A small toy robot drives on two rubber-tyred wheels. Design the hub that joins tyre to axle; 200,000 are needed a year.

The axle is 2.5 mm steel, knurled where the hub sits. The tyre is 10 mm wide and 30 mm across, with a bore of 24.3 mm at rest. Midway along the bore runs a groove 0.8 mm deep, 3.6 mm wide at its mouth and 2.4 mm at its bottom.

Measured outward from the gearbox cover, the wheel has from 0 to 10.9 mm, and must touch neither end. It carries up to 4 N and passes 75 mN·m when the motor stalls. In turns the floor drags the tyre sideways, and it must not walk off. The wheel runs indoors on hard floors.

Nothing but stretch should hold the tyre, since glue costs a bench step. The rim measures 25.5 mm at its middle and 25.3 at its edges, so the 24.3 mm bore stretches by about 4%. I expect a grip near 120 mN·m against the 75 of a stall, to be tested. A bead 3 mm wide, about 0.7 mm proud of the rim, fills the groove and stops the tyre from walking sideways.

ABS is strong enough for 4 N. The section is a 5.4 mm boss, a 1.4 mm web and a rim about 1.3 mm thick, all 10 mm wide or less, so the wheel clears both ends of its space. The bore is 2.46 mm and presses onto the knurl.

The hub is symmetrical about its middle and parts on the bead. Flash and gate mark then lie under the tyre, and either side can face out.

The part in CadQuery (millimetres):

```python
"""Wheel hub. The axle runs along z; z = 0 is the hub's middle, which stands 5.5 mm out from the gearbox cover."""

import cadquery as cq

WHEEL_WIDE = 10
RIM_D = 25.5
RIM_BEAD = (3, 0.8)
AXLE_D = 2.5
PRESS = 0.04  # how much the bore is smaller than the axle, before the knurl


def turned(points):
    """A profile of (r, z) revolved about z."""
    return cq.Workplane("XZ").polyline(points).close().revolve(360, (0, 0), (0, 1))


def wheel(d, hole, crown):
    """Hub, web and rim, parted in the middle; the rim falls off by crown to each side."""
    h, r = WHEEL_WIDE / 2, d / 2
    half = [(hole / 2, h - 0.3), (hole / 2 + 0.3, h), (2.7, h), (2.8, 0.7), (r - crown - 1.3, 0.7), (r - crown - 1.2, h), (r - crown, h)]
    return turned([*half, (r, 0), *[(x, -z) for x, z in reversed(half)]])


def bead(r):
    """The section of the bead round the hub's rim, from one side to the other."""
    wide, high = RIM_BEAD
    return [(r, wide / 2 + 0.3), (r + high, wide / 2 - 0.3), (r + high, 0.3 - wide / 2), (r, -wide / 2 - 0.3)]


# the bead keeps the tyre from walking off in a turn
hub = wheel(RIM_D, AXLE_D - PRESS, 0.1).union(turned(bead(RIM_D / 2 - 0.1)))

result = hub
```
